- Joins a prosthetic hand to the forearm: it turns in the forearm's collar, and the hand tilts on it.
- Datum: its face toward the forearm's washer, on the wrist's axis; X to the hand, Y to the little finger, Z to the back of the hand.
- Rear: a 1 mm washer, then the collar, 13 mm long with a 28.05 mm bore. Behind it come two 0.5 mm shims, a wave washer 1.7 mm high (330 N) and a 28 x 1.5 circlip. O-ring 25.5 x 1.5. A 3 mm stop pin at Y = 19.5, Z = 0.
- Tilt: 5 mm pin along Y at X = 16. A 9 mm wide rocker swings on it; its 17 mm radius lies on the palm's side only. The hand's flat wall, at X = 25, must stop at 25° toward the palm and 15° back.
- A 2 mm lock plate slides along Z on the face at X = 8, on two 4 mm shoulder screws at Y = ±8.8, Z = -15.2. A 3 mm ball on a spring, at Y = 14, Z = 0.3, holds it at each end of its 3.3 mm stroke. Its two buttons dip into the rim: at the back from X = 2.2, Y = -12 to 7, pressed in as far as Z = 17.2; on the palm's side from X = 5.5, Y = ±6.5, as far as Z = -21.
- Into the same face go two M3 screws for the cuff round the wrist, at Y = 18.5, Z = -9 and Y = -18.5, Z = 9, and two M2.5 screws with 6 mm centring springs round them, at Y = 18.5, Z = 9 and Y = -18.5, Z = -9.
- Four leads pass the centre, in a rubber plug for a 22 mm bore.
- Pull: 300 N, 32 mm off the axis toward the palm.

Most of the neighbours are round and on one axis, so the base starts on the lathe, in 7075-T6, and the tilt joint is milled afterwards.

Turned: a 50 mm disc, 8 mm thick, and a 28 mm journal, 20.5 mm long, with grooves for O-ring and circlip. The 22 mm bore lets the leads through and leaves 2.3 mm of wall under the circlip's groove. The 330 N of the wave washer exceed the 300 N pull, and the journal's 13 mm in the collar take its offset.

Milled: two lugs, each 6 mm thick and 9.2 mm apart, which hold the pin on both sides of the rocker. Even 500 N on each would be only 17 MPa on the pin's bore.

The lugs are also the tilt stops. They reach X = 22.3 and end at Z = -7.8 and 11.3, where the hand's wall meets them at 25° and 15°. A pocket between them gives the rocker its swing and opens into the bore for the leads.

The model, in FreeCAD:

```python
"""Wrist base."""

import math
import FreeCAD as App
import Part
from FreeCAD import Vector

COLLAR_LENGTH = 13
JOURNAL_D = 28
JOURNAL_BORE = 22
JOURNAL_END = -20.5
SLIP_T = 1
BASE_D = 50
BASE_FACE = 8
WRIST_X = 16
WRIST_PIN = 5
WRIST_STOP_R = 19.5
WRIST_FLEX = 25
WRIST_EXTEND = 15
LUG_Y, LUG_TOP = (4.6, 10.6), 22.3
LATCH_T = 2
LATCH_SCREWS = [(8.8, -15.2), (-8.8, -15.2)]
CLICK_AT = (14, 0.3)
CLICK_BALL = 3
CLICK_FLOOR = 0.8
CENTRE_SPRINGS, CUFF_SCREWS = [(18.5, 9), (-18.5, -9)], [(18.5, -9), (-18.5, 9)]
CENTRE_FLOOR = 4.9
CENTRE_SCREW = (2.5, 25)
BUTTON_Y = (-12, 7)
RELOCK_X = (5.5, 11.2)
RELOCK_Y = (-6.5, 6.5)
RELOCK_Z = (-29.5, -21)
WALL_X = (25, 29)


def polar(r, angle, at=(0, 0)):
    return at[0] + r * math.cos(math.radians(angle)), at[1] + r * math.sin(math.radians(angle))


def rod(d, a, b):
    way = Vector(*b) - Vector(*a)
    return Part.makeCylinder(d / 2, way.Length, Vector(*a), way)


def prism(ys, zs, r, a, b):
    """A block from a to b along X, its four long edges rounded."""
    box = Part.makeBox(b - a, ys[1] - ys[0], zs[1] - zs[0], Vector(a, ys[0], zs[0]))
    return box.makeFillet(r, [e for e in box.Edges if e.BoundBox.YLength < 0.01 and e.BoundBox.ZLength < 0.01])


def ring(d, core, a, b):
    """A ring about X from a to b, around a core."""
    return rod(d, (a, 0, 0), (b, 0, 0)).cut(rod(core, (a - 1, 0, 0), (b + 1, 0, 0)))


LEAD_IN = 0.3
PRESS = 0.02
CENTRE_SEAT = 6.2
SHOULDER = (4, 4)


def reamed(d, a, b):
    """A close hole from a to b with a lead-in at a."""
    a, b = Vector(*a), Vector(*b)
    way = (b - a).normalize()
    lead_in = Part.makeCone(d / 2 + LEAD_IN, d / 2, LEAD_IN, a, way)
    return lead_in.fuse(rod(d, a + way * LEAD_IN, b))


WAVE_HIGH, SHIM, CLIP_T, CLIP_GROOVE, SEAL_X, SEAL_GROOVE, SEAL_WIDTH = 1.7, (40, JOURNAL_D + 0.05, 0.5), 1.5, 26.6, -5, 25.6, 2
CLIP_X = -SLIP_T - COLLAR_LENGTH - 2 * SHIM[2] - WAVE_HIGH - CLIP_T


def stop_edge(angle):
    """How far from the pin, along Z, a lug must end for the hand's wall to meet it at this angle."""
    along, up = polar(1, angle)
    return round((WALL_X[0] - WRIST_X - (LUG_TOP - WRIST_X) * along) / up, 2)


LUG_Z = (-stop_edge(WRIST_FLEX), stop_edge(WRIST_EXTEND))
BASE_POCKET_X, BASE_BORE_X, BUTTON_SEAT = 1.6, 2.6, 16.5
RELOCK_POCKET = (RELOCK_X[0] - 0.5, RELOCK_Z[1] + 0.5)  # its floor in x, its end in z
LATCH_HEAD = BASE_FACE + LATCH_T + 0.15  # the underside of the two heads that keep the lock plate on the base

r = JOURNAL_D / 2
base = rod(BASE_D, (0, 0, 0), (BASE_FACE, 0, 0))
base = base.fuse(rod(JOURNAL_D, (JOURNAL_END + 0.5, 0, 0), (0, 0, 0)))
base = base.fuse(Part.makeCone(r - 0.5, r, 0.5, Vector(JOURNAL_END, 0, 0), Vector(1, 0, 0))).removeSplitter()
base = base.cut(ring(JOURNAL_D + 2, SEAL_GROOVE, SEAL_X - SEAL_WIDTH / 2, SEAL_X + SEAL_WIDTH / 2))
base = base.cut(ring(JOURNAL_D + 2, CLIP_GROOVE, CLIP_X, CLIP_X + 1.6))
base = base.cut(rod(JOURNAL_BORE, (JOURNAL_END, 0, 0), (BASE_BORE_X, 0, 0)))

for ys in (LUG_Y, (-LUG_Y[1], -LUG_Y[0])):
    base = base.fuse(prism(ys, LUG_Z, 1, BASE_FACE, LUG_TOP))
base = base.removeSplitter()

cuts = [
    prism((-LUG_Y[0], LUG_Y[0]), (-18, 10), 3.2, BASE_POCKET_X, BASE_FACE),  # the rocker's room and the cable's way
    prism((BUTTON_Y[0] - 1, BUTTON_Y[1] + 1), (BUTTON_SEAT, 40), 2.1, BASE_POCKET_X, BASE_FACE),
    prism((RELOCK_Y[0] - 1, RELOCK_Y[1] + 1), (-40, RELOCK_POCKET[1]), 2.1, RELOCK_POCKET[0], BASE_FACE),
    reamed(WRIST_PIN - PRESS, (WRIST_X, LUG_Y[1], 0), (WRIST_X, -20, 0)),
    rod(3 - PRESS, (0, WRIST_STOP_R, 0), (BASE_FACE, WRIST_STOP_R, 0)),
    rod(CLICK_BALL + 0.1, (CLICK_FLOOR, *CLICK_AT), (BASE_FACE, *CLICK_AT)),
]
for at in CENTRE_SPRINGS:
    cuts.append(rod(CENTRE_SEAT, (CENTRE_FLOOR, *at), (BASE_FACE, *at)))
    cuts.append(rod(CENTRE_SCREW[0], (0, *at), (BASE_FACE, *at)))
for at in CUFF_SCREWS + LATCH_SCREWS:
    cuts.append(rod(3, (0, *at), (BASE_FACE, *at)))
for at in LATCH_SCREWS:
    cuts.append(rod(SHOULDER[0] + 0.1, (LATCH_HEAD - SHOULDER[1], *at), (BASE_FACE, *at)))
for tool in cuts:
    base = base.cut(tool)

result = base.removeSplitter()
Part.show(result)
```
